We need the piece that joins a drive gearmotor to its bearing bracket in a pipe crawler, so that the motor can be changed while the bracket's bearing and gear stay together. Measure from the motor's face, z along the shaft.

Motor: 36 mm body, pilot 22 mm across and 2 mm high, four M3 threads 6 mm deep on a 28 mm circle at 45 degrees, 8 mm shaft. Bracket: flat face square to the shaft, with an 18 mm spigot 1.5 mm long that must be concentric with the pilot. It has M3 threads at 15 mm to each side and 15.5 mm above and below the shaft, reached only from the motor's side.

Peak torque is 5.7 N m; the bracket takes the gear forces. Above the shaft there is room 39 mm wide and 21 mm high, below it 54 mm wide and 27 mm deep. It runs dry, in a sealed hull. 600 a year.

The plate has to centre two things on one axis and let go of one of them. I mill it from 6061, 4 mm thick: a 22 mm pocket 2.2 mm deep takes the pilot, and an 18 mm bore through the rest takes the spigot. The two enter 2 and 1.5 mm, so they don't meet. Pocket and bore are both cut from the motor's face in one clamping, which keeps them concentric.

The motor's four screws are countersunk, because the bracket lies flat on their heads. The four bracket screws pass the other way. Their 5.5 mm heads stand 21.6 mm from the shaft and clear the 36 mm motor body by 0.8 mm, so a key reaches them past the motor. At 5.7 N m each motor screw holds about 100 N, which is little for an M3.

The outline is 38 mm wide, 0.5 mm clear of the room on each side, and reaches 20 mm above the shaft.

The model, in CadQuery:

```python
"""Motor plate. : it comes off the bracket with the motor, whose keyed shaft slides out of the mitre gear. Z along that shaft, from the motor's face; Y up."""

from math import cos, radians, sin
import cadquery as cq

BOTH = (-1, 1)  # the signs of the two sides, across or up and down


def polar(r, angle):
    return r * cos(radians(angle)), r * sin(radians(angle))


CLEAR = {2: 2.2, 2.5: 2.7, 3: 3.4, 4: 4.5, 5: 5.5, 6: 6.6}
SUNK_HEAD = 2.24  # ISO 10642, times the thread
MOTOR_PILOT_D = 22
MOTOR_PCD = 28
MOTOR_SCREWS = [polar(MOTOR_PCD / 2, 45 + 90 * k) for k in range(4)]
BRACKET_Y = 19
BRACKET_TOP = 20
BRACKET_DROP = 19
MOTOR_PLATE_T = 4
MOTOR_PLATE_SCREWS = [(s * 15, e * 15.5) for e in BOTH for s in BOTH]
BRACKET_SPIGOT = (18, 1.5)


plate = (
    cq.Workplane("XY")
    .center(0, (BRACKET_TOP - BRACKET_DROP) / 2)
    .rect(2 * BRACKET_Y, BRACKET_TOP + BRACKET_DROP)
    .extrude(MOTOR_PLATE_T)
    .edges("|Z")
    .fillet(4)
)
plate = (
    plate.faces("<Z")
    .workplane(origin=(0, 0, 0))
    .hole(MOTOR_PILOT_D, 2.2)
    .faces("<Z")
    .edges(cq.selectors.RadiusNthSelector(-1))
    .chamfer(0.3)
)
plate = (
    plate.faces(">Z")
    .workplane(origin=(0, 0, 0))
    .hole(BRACKET_SPIGOT[0])
    .pushPoints(MOTOR_SCREWS)
    .cskHole(CLEAR[3], SUNK_HEAD * 3, 90)
    .pushPoints(MOTOR_PLATE_SCREWS)
    .hole(CLEAR[3])
)

result = plate
```
